Six of these hold a sample table above the floor of a measuring machine, so the yearly need is 240.

The floor is an 8 mm plate and the table a 15 mm one. The gap between them is 146 mm, and all six must match or the table rocks. Both plates can take one hole on the post's axis. The posts stand at x = ±150 mm and y = -275, 0 and 275 mm from the table's middle.

The table weighs 11 kg and carries samples up to 30 kg; assume that one post may see all of it, 400 N. A moving bridge passes between the rows and comes within 15 mm of a post's axis. The field of a magnet on the table is measured just above, so the post must not be magnetic.

With 15 mm to the bridge, a round post is the easy answer: it needs no turning to line up. At 25 mm diameter it leaves 2.5 mm clear at the closest approach.

Load does not set the size. At the threaded end the section is π/4 x (25² - 6²) = 463 mm², and 400 N gives 0.9 MPa. The diameter serves as a broad, square seat under the table.

Bright 6061 bar is non-magnetic and needs no work on its outside. A lathe faces both ends to 146 mm, chamfers them 0.5 mm and taps M6 on the axis. The six of a set are faced to length against one fixed stop, which keeps them within 0.05 mm of each other. Each thread is 15 mm deep, so one M6 x 20 length serves both ends: 12 mm enters through the floor plate. Both ends are the same, and the post cannot be fitted upside down.

The model, in build123d:

```python
"""Post. One of the six, drawn on its own axis; z = 0 is its lower end, on the floor plate."""

from build123d import *

UP = (0, 0, 1)
DOWN = (0, 0, -1)
PITCH = {3: 0.5, 4: 0.7, 5: 0.8, 6: 1, 12: 1.75}
TAP_DRILL = {3: 2.5, 4: 3.3, 5: 4.2, 6: 5, 12: 10.2}
LEAD_IN = 0.5  # chamfer round both ends
DECK = 194
FOOT_H = 25
FLOOR_T = 8
FLOOR = FOOT_H + FLOOR_T
TABLE_T = 15
POST_D, POST_H, POST_THREAD_L = 25, DECK - TABLE_T - FLOOR, 15
LOW, HIGH = (Align.CENTER, Align.CENTER, Align.MIN), (Align.CENTER, Align.CENTER, Align.MAX)


def facing(point, way, x_dir=None):
    """A place whose z points along way."""
    return Plane(origin=tuple(point), x_dir=x_dir or ((0, 1, 0) if abs(tuple(way)[0]) > 0.9 else (1, 0, 0)), z_dir=tuple(way)).location


def drilled(d, way, points, depth):
    """Holes from a face that looks along way."""
    with Locations(*[facing(p, way) for p in points]):
        Cylinder(d / 2, depth, align=HIGH, mode=Mode.SUBTRACT)


def tapped(size, way, points, depth, blind=True):
    drilled(size, way, points, depth)
    if blind:
        drilled(TAP_DRILL[size], way, points, depth + 3 * PITCH[size])


with BuildPart() as post:
    Cylinder(POST_D / 2, POST_H, align=LOW)
    chamfer(post.edges().filter_by(GeomType.CIRCLE), LEAD_IN)
    tapped(6, UP, [(0, 0, POST_H)], POST_THREAD_L)
    tapped(6, DOWN, [(0, 0, 0)], POST_THREAD_L)

result = post.part
```
